Inside a robot joint, seven insulated leads pass through a window in an aluminium wall. They need protection from its edges.
- The window is a round-ended slot, 19 × 7.5, through a wall 4.2 thick. Its long side lies across the radius and its centre is 38.7 from the joint's axis.
- On the rear face, a ring-shaped wall of 43 inner radius stands just outside the window.
- On the front face a brake is bolted flat, so nothing may stand out there.
- The leads are fitted with their plugs already on. The largest plug is 11.8 × 4.8 and must go through.
- The leads are 1.0 to 2.2 thick and hardly move, but they feel the vibration of a motor at 3,000 rpm.
- The part must not drop out or slip through. We need 1,000 a year and have no budget for a mould.

With no mould allowed, this small thin-walled part is sintered from PA12 powder, a few hundred to a build. PA12 is tough, insulates, and is softer than the leads' enemy, the aluminium edge.

The sleeve is 18.7 × 7.2, which leaves 0.3 of play in the window for glue and for the rough sintered surface. A 0.8 wall leaves a clear way of 17.1 × 5.6, so the 11.8 × 4.8 plug passes.

The sleeve is 3.9 long, 0.3 less than the wall. Sintering holds about ±0.3, so a sleeve of the full 4.2 could stand out at the front by up to 0.3 and keep the brake from lying flat. At 3.9 even the longest ends flush. The shortest ends 0.6 inside the window, and its 0.8 wall still holds the leads away from the aluminium edge. On the rear a rim 0.8 thick stands out 0.75 and stops it from slipping through. Toward the ring-shaped wall there isn't room for that much, so the rim is trimmed to a radius of 42.85, which keeps it 0.15 clear.

Both mouths are rounded by 0.5 where the leads bend over them.

The part in OpenSCAD (millimetres):

```openscad
// Lead grommet. Lines the window in the aluminium wall.
//
// The origin is the window's centre, on the wall's rear face. x points away from the joint's axis, which lies at x = -38.7, and z to the rear.

$fn = 96;

RING_L = 18.5;
BRIM_L = 3;
PLATE_L = 4.2;
HOUSING_L = 34.5;
BAND_L = 7.5;
Z_RING = 18;
Z_BRIM = Z_RING + RING_L;
Z_PLATE = Z_BRIM + BRIM_L;
Z_HOUSING = Z_PLATE + PLATE_L;
Z_BAND = Z_HOUSING + HOUSING_L;
BRAKE_PLATE_T = 2.8;
BRAKE_GAP = 0.2;
YOKE_L = 8;
DISC_T = 1.5;
LINING_T = 0.5;
LINING_BOND = 0.05;  // the bond line under each lining
Z_BRAKE_PLATE = 65.1;
Z_SPACER = Z_BRAKE_PLATE + BRAKE_PLATE_T;
Z_DISC = Z_SPACER + LINING_T + LINING_BOND;
Z_ARMATURE = Z_DISC + DISC_T + LINING_BOND + LINING_T;
Z_YOKE = Z_ARMATURE + BRAKE_PLATE_T + BRAKE_GAP;
LEAD_R = 38.7;
WINDOW_W = 7.5;
WINDOW_L = 19;
GROMMET_WALL = 0.8;
GROMMET_RIM = 0.75;
GROMMET_PLAY = 0.3;
GROMMET_SHORT = 0.3;  // the sleeve ends this far inside the front face, as sintering can make it that much too long
BAND_BORE = 86;
YOKE_SEAT = Z_YOKE + YOKE_L - Z_BAND;

length = WINDOW_L - GROMMET_PLAY;
width = WINDOW_W - GROMMET_PLAY;
sleeve_l = BAND_L - YOKE_SEAT - GROMMET_SHORT;
fillet_r = 0.5;
eps = 0.01;

// a slot along y, by its overall size
module slot(length, width) {
    hull()
        for (side = [-1, 1])
            translate([0, side * (length - width) / 2])
                circle(d = width);
}

// half the bore's section, flared at both ends by the fillets
module bore_profile() {
    r = width / 2 - GROMMET_WALL;
    polygon(concat(
        [[0, -sleeve_l - eps], [r + fillet_r, -sleeve_l - eps]],
        [for (a = [270:-7.5:180])
            [r + fillet_r + fillet_r * cos(a), -sleeve_l + fillet_r + fillet_r * sin(a)]],
        [for (a = [180:-7.5:90])
            [r + fillet_r + fillet_r * cos(a), GROMMET_WALL - fillet_r + fillet_r * sin(a)]],
        [[r + fillet_r, GROMMET_WALL + eps], [0, GROMMET_WALL + eps]]
    ));
}

module bore() {
    for (side = [-1, 1])
        translate([0, side * (length - width) / 2, 0])
            rotate_extrude()
                bore_profile();
    rotate([90, 0, 0])
        linear_extrude(length - width, center = true) {
            bore_profile();
            mirror([1, 0]) bore_profile();
        }
}

difference() {
    union() {
        translate([0, 0, -sleeve_l])
            linear_extrude(sleeve_l)
                slot(length, width);
        linear_extrude(GROMMET_WALL)
            intersection() {
                slot(length + 2 * GROMMET_RIM, width + 2 * GROMMET_RIM);
                translate([-LEAD_R, 0])  // the rim keeps clear of the ring-shaped wall
                    circle(d = BAND_BORE - GROMMET_PLAY, $fn = 360);
            }
    }
    bore();
}
```
